Copper-faced vanes tune the coil in our RF match box. They sit on a G10 laminate shaft behind the front wall, and a motor drives them from outside. Design the spindle that joins the two, 300 a year.

Distances start at the wall's outer face. Inward, a plain bush with a 6 mm bore lies from 1 to 11 mm. The G10 shaft is 12 mm thick and has a 6 mm bore from 11.1 to 30.5 mm. It is bonded on, and a 2 mm spring pin crosses both at 21 mm.

Outward, a stop arm, a bevel wheel and a mitre gear slide on, all with 6 mm bores. Their M3 set screws are in one line at 3, 8.2 and 30.3 mm, and the last hub ends at 33 mm. The mitre gear must come off again for service.

The spindle swings 60 degrees and sees up to 0.30 N m at its stops, in room air.

Three set screws and a plain bush all bear on this spindle. Laminate would crush under the screws, so it is turned from 303 stainless, which cuts well and does not rust in the bush.

The diameter is 5.96 mm along its whole 63 mm, giving 0.04 mm of play in the 6 mm bores. One flat, about 0.5 mm deep, runs along the outer 33 mm and serves all three set screws. Their marks stay below the round surface, so the mitre gear still slides off. Both ends are chamfered 0.5 mm to enter the bores.

The inner end sits 18.9 mm deep in the G10 shaft. If the vanes jam, 0.30 N m puts 100 N on the glue at 3 mm radius over 356 mm², or 0.3 MPa. The 2 mm cross hole takes the spring pin as a second path. If the glue let go, the pin would see 0.30/0.006 = 50 N at each side of the spindle.

The model, in OpenSCAD:

```openscad
// Tune spindle.

$fn = 96;

SHAFT = 6;
SHAFT_PLAY = 0.04;
SHAFT_OUT = 33;
FLAT = 0.5;
CROSS_PIN = 2;
SPINDLE_END = 30;
SPINDLE_PIN = 21;
CHAMFER = 0.5;
eps = 0.01;

// A round bar along z, chamfered at both ends.
module chamfered_bar(d, start, end) {
    r = d / 2;
    rotate_extrude()
        polygon([
            [0, start],
            [r - CHAMFER, start],
            [r, start + CHAMFER],
            [r, end - CHAMFER],
            [r - CHAMFER, end],
            [0, end]
        ]);
}

// The flat for a set screw, toward +x.
module flat(d, start, end) {
    translate([d / 2 - FLAT, -d, start - eps])
        cube([d / 2 + FLAT, 2 * d, end - start + eps]);
}

// Steel under every set screw.
module drive_shaft(end) {
    difference() {
        chamfered_bar(SHAFT - SHAFT_PLAY, -SHAFT_OUT, end);
        flat(SHAFT, -SHAFT_OUT, 0);
    }
}

module spindle() {
    difference() {
        drive_shaft(SPINDLE_END);
        translate([0, 0, SPINDLE_PIN])
            rotate([0, 90, 0])
                cylinder(d = CROSS_PIN, h = SHAFT + 2 * eps, center = true);
    }
}

spindle();
```
